- Frame of a regulator's power stage: holds four copper bars apart with their backs level, and places nine semiconductors for soldering in a reflow oven.
- Datum: stage middle, z = 0 on the bars' backs, which stay bare for bonding.
- Bars: 1.2 mm thick. Three, 10.5 mm wide at y = -11.5, 0, 11.5, run from x = -17.5 and turn up at x = 45.5; each has a 2 mm locating hole at x = -9.75. One, 33.5 mm wide, spans x = -36.5 to -19, with a strap along y = 11.5 turning up at x = -45.5 and a finger at x = -39.5.
- Packages, 10 mm wide, in each lane: x = -35.5 to -20 (leads on to -13), -7 to 8.5, and 23.5 to 39.
- Above: a copper link, underside z = 6.2, over x = 9 to 19, with a strap along y = -11.5 to x = -45.5; a circuit board, underside z = 9, x = -42 to 24, y = ±17.
- Leads rise at x = 11.5, 16.5 and 20.5, 2.54 mm off the lanes' middles.
- Housing recess: 97.3 x 36.6 mm.
- 20,000 a year.

Reflow rules out most moulding plastics; glass-filled PPS keeps its shape there. It is injected round the four bars, which the mould presses onto a flat plate so that their backs stay level and bare.

The frame is 97 x 36.3 x 3 mm, 0.15 mm clear of the recess all round. Nine nests, 1.8 mm deep, leave the packages 0.25 mm of play, enough to drop in and too little to drift on molten solder. Ribs about 1 mm thick part the lanes.

Seven studs, 2.5 mm across at the root, set the heights above: three end under the link at 6.2 mm and four under the board at 9 mm. Two of the board's studs stand midway between lanes, 1.5 mm clear of the nearest leads.

Where the bars bend upward, plastic would run out to a feather edge beneath the curve. Grooves 0.8 mm deep across the back remove it.

The part in CadQuery (millimetres):

```python
"""Carrier."""

import cadquery as cq

LENGTH = 109
POCKET_W = 39.5
SEAT_Z = 17.5
TAB_T = 0.8
TAIL_W = 8.5
RISER_X = -8
TIPS_Z = 3
SHEET_T = 0.25
CARRIER_L, CARRIER_W, CARRIER_H, CARRIER_R, CARRIER_DRAFT, RELIEF_H = 97, 36.3, 3, 4, 1, 0.8
LANE, BAR_W, BAR_T, BAR_R = 11.5, 10.5, 1.2, 0.6  # one lane for each phase
LANES, BAR_SPAN = (-LANE, 0, LANE), 2 * LANE + BAR_W
PHASE_END_X, NECK_X, LOCATOR_X, LOCATOR_D = -17.5, 42, -9.75, 2
PLUS_XS = (-36.5, -19)
LINK_Z = 6.2
FINGER_W = 2
FINGER_OUT = 3
UPPER_X, LOWER_X, THYRISTOR_X, NEST_PLAY = -20, 8.5, 23.5, 0.25  # the faces that the leads leave
CHIP_TAB_L = 15.5
REACH = 7
PROUD = 0.8
STUD_D = 2.5
LINK_STUDS = [(14, -LANE), (14, LANE), (-39.5, -LANE)]
BOARD_STUDS = [(x, side * y) for x, y in ((-39.5, 4.5), (21, LANE / 2)) for side in (-1, 1)]  # clear of the leads' wide shoulders
CONTROL_Z = 9
CONTROL_T = 1.6
UPRIGHT_X, UPRIGHT_Z = LENGTH / 2 + RISER_X - (TAB_T + BAR_T) / 2, SEAT_Z - SHEET_T - TIPS_Z
BOARD_TIP_Z = CONTROL_Z + CONTROL_T + PROUD


def oblong(length, width, radius):
    """A rounded rectangle, centred on the origin."""
    return cq.Sketch().rect(length, width).vertices().fillet(radius)


def crank(start, upright, top, width):
    """A strip that runs along x from start and turns up at upright, with an inner radius of one thickness."""
    way = 1 if upright > start else -1
    outer, inner = upright + way * BAR_T / 2, upright - way * BAR_T / 2
    bend = outer - way * 2 * BAR_T
    return (
        cq.Workplane("XZ")
        .moveTo(start, 0)
        .lineTo(bend, 0)
        .tangentArcPoint((outer, 2 * BAR_T), relative=False)
        .lineTo(outer, top)
        .lineTo(inner, top)
        .lineTo(inner, 2 * BAR_T)
        .tangentArcPoint((bend, BAR_T), relative=False)
        .lineTo(start, BAR_T)
        .close()
        .extrude(width / 2, both=True)
    )


def phase_edge():
    """One side of a phase bar; it narrows before it turns up, so that solder cannot bridge two uprights."""
    bar, neck = BAR_W / 2, TAIL_W / 2
    return [(PHASE_END_X, bar), (NECK_X - (bar - neck), bar), (NECK_X, neck)]


def make_phase_bar():
    """Takes a phase from its upright to the tabs of a thyristor and a lower diode, and to the leads of an upper diode.

    Its locating hole is left undrawn, as the carrier is open there too.
    """
    outline = [(x, -y) for x, y in phase_edge()] + phase_edge()[::-1]
    return (
        cq.Workplane("XY")
        .polyline(outline)
        .close()
        .extrude(BAR_T)
        .union(crank(NECK_X, UPRIGHT_X, UPRIGHT_Z, TAIL_W))
    )


def make_plus_bar():
    """Carries the tabs of the three upper diodes."""
    back, front = PLUS_XS
    root, finger = back - BAR_T, back - FINGER_OUT
    side, strap, tip = BAR_SPAN / 2, LANE - BAR_W / 2, FINGER_W / 2
    plate = (
        cq.Workplane("XY")
        .moveTo(front, -side)
        .lineTo(front, side)
        .lineTo(root, side)
        .lineTo(root, strap)
        .lineTo(back - BAR_R, strap)
        .tangentArcPoint((back, strap - BAR_R), relative=False)
        .lineTo(back, tip + BAR_R)
        .tangentArcPoint((back - BAR_R, tip), relative=False)
        .lineTo(root, tip)
        .lineTo(root, -tip)
        .lineTo(back - BAR_R, -tip)
        .tangentArcPoint((back, -tip - BAR_R), relative=False)
        .lineTo(back, -side + BAR_R)
        .tangentArcPoint((back + BAR_R, -side), relative=False)
        .close()
        .extrude(BAR_T)
    )
    return (
        plate
        .union(crank(front, finger, BOARD_TIP_Z, FINGER_W))
        .union(crank(root, -UPRIGHT_X, UPRIGHT_Z, BAR_W).translate((0, LANE, 0)))
    )


def carrier_body():
    """The carrier without the room of its bars: a nest for each semiconductor, studs under bus link and control board."""
    nests = [(UPPER_X - CHIP_TAB_L, UPPER_X + REACH), (LOWER_X - CHIP_TAB_L, LOWER_X), (THYRISTOR_X, THYRISTOR_X + CHIP_TAB_L)]
    frame = (
        cq.Workplane("XY")
        .placeSketch(oblong(CARRIER_L, CARRIER_W, CARRIER_R))
        .extrude(CARRIER_H, taper=CARRIER_DRAFT)
    )

    # Reliefs cross the carrier's back under the bends of the bars, where plastic would run out to a feather edge.
    relief = cq.Workplane("XY").box(1.5 * BAR_T, POCKET_W, RELIEF_H, centered=(False, True, False))
    for x in (UPRIGHT_X - 1.5 * BAR_T, -UPRIGHT_X, PLUS_XS[0] - FINGER_OUT):
        frame = frame.cut(relief.translate((x, 0, 0)))

    for x0, x1 in nests:
        nest = (
            cq.Workplane("XY", origin=((x0 + x1) / 2, 0, BAR_T))
            .placeSketch(oblong(x1 - x0 + 2 * NEST_PLAY, BAR_W, 2 * NEST_PLAY))
            .extrude(CARRIER_H - BAR_T, taper=-CARRIER_DRAFT)
        )
        for y in LANES:
            frame = frame.cut(nest.translate((0, y, 0)))

    # the mould's pins, which hold the phase bars in line
    pins = (
        cq.Workplane("XY")
        .pushPoints([(LOCATOR_X, y) for y in LANES])
        .circle(LOCATOR_D / 2)
        .extrude(CARRIER_H)
    )
    frame = frame.cut(pins)

    for places, top in ((LINK_STUDS, LINK_Z), (BOARD_STUDS, CONTROL_Z)):
        studs = (
            cq.Workplane("XY", origin=(0, 0, CARRIER_H))
            .pushPoints(places)
            .circle(STUD_D / 2)
            .extrude(top - CARRIER_H, taper=CARRIER_DRAFT)
        )
        frame = frame.union(studs)
    return frame


def make_carrier():
    """Moulded round the bars, it keeps them apart and their backs in one plane."""
    frame = carrier_body().cut(make_plus_bar())
    phase_bar = make_phase_bar()
    for y in LANES:
        frame = frame.cut(phase_bar.translate((0, y, 0)))
    return frame


result = make_carrier()
```
